Close the front of a truck's battery cabinet. The cabinet measures 620 x 315 mm outside. At each side it has a flat lip 30 mm wide, flush with the front edges of floor and roof. Two brackets, 24 mm wide, lie on the roof 172 mm to each side of the middle and run out forward over the front, their undersides level with the roof's top. From the middle of the front, M5 nuts sit in the lips at 292 mm to each side, at mid height and 138 mm above and below it. The battery has its own fastening and doesn't lean on the door, but it slides out this way, so the whole front must open. A small bracket for a plastic cover will be welded to the door's outside near its middle and may push with 200 N. IP20 indoors, 300 a year.

A hinged door would swing into the covers in front, and the battery comes out only for service, so this is a screwed panel. It is a flat sheet of DC01, 2.3 mm thick, which welds well to the bracket.

The outline is as wide as the cabinet and 2 mm less high, 620 x 313. It covers both lips and bears on the edges of floor and roof. Nothing protrudes to catch cables beside the cabinet. At the full 315 mm the top edge would touch the two brackets on the roof, with no gap for paint or tolerance. So it ends 1 mm below them, and still bears on 1.3 mm of the roof's edge, which is 2.3 mm thick. The bottom edge is 1 mm short too: the sheet is then the same either way up, and the cover's bracket can't be welded on with the wrong edge at the top.

Six holes of 5.5 mm meet the M5 nuts. Three a side, 138 mm apart, hold the short edges down on the lips, and the half millimetre of play lets the two rows of nuts be at most 0.5 mm off their 584 mm. A welded cabinet can easily miss that by 1 mm, so its sides must be welded in with this door, or a plate drilled like it, screwed to their nuts. Corners are rounded by 4 mm and the edges broken, since a fitter lifts the panel by them. Powder coat follows once the bracket is on.

CAD program (CadQuery, mm):

```python
"""Cabinet door, lying flat: y points up the cabinet, and z = 0 is the face that bears on it."""

import cadquery as cq

T2 = 2.28
SIDES = (-1, 1)
CLEAR = {3: 3.4, 4: 4.5, 5: 5.5, 6: 6.6, 8: 9, 10: 11, 12: 13.5}  # ISO 273 clearance holes
CABINET_X = 310
CABINET_H = 315
EDGE_GAP = 1  # keeps the top edge off the brackets on the roof; the bottom edge matches it
DOOR_SCREW_X, DOOR_SCREW_Z = 292, (-138, 0, 138)

DOOR_SCREWS = [(s * DOOR_SCREW_X, z) for s in SIDES for z in DOOR_SCREW_Z]

result = (
    cq.Workplane("XY")
    .rect(2 * CABINET_X, CABINET_H - 2 * EDGE_GAP)
    .extrude(T2)
    .edges("|Z")
    .fillet(4)
    .faces(">Z")
    .workplane(origin=(0, 0, T2))
    .pushPoints(DOOR_SCREWS)
    .hole(CLEAR[5])
)
```
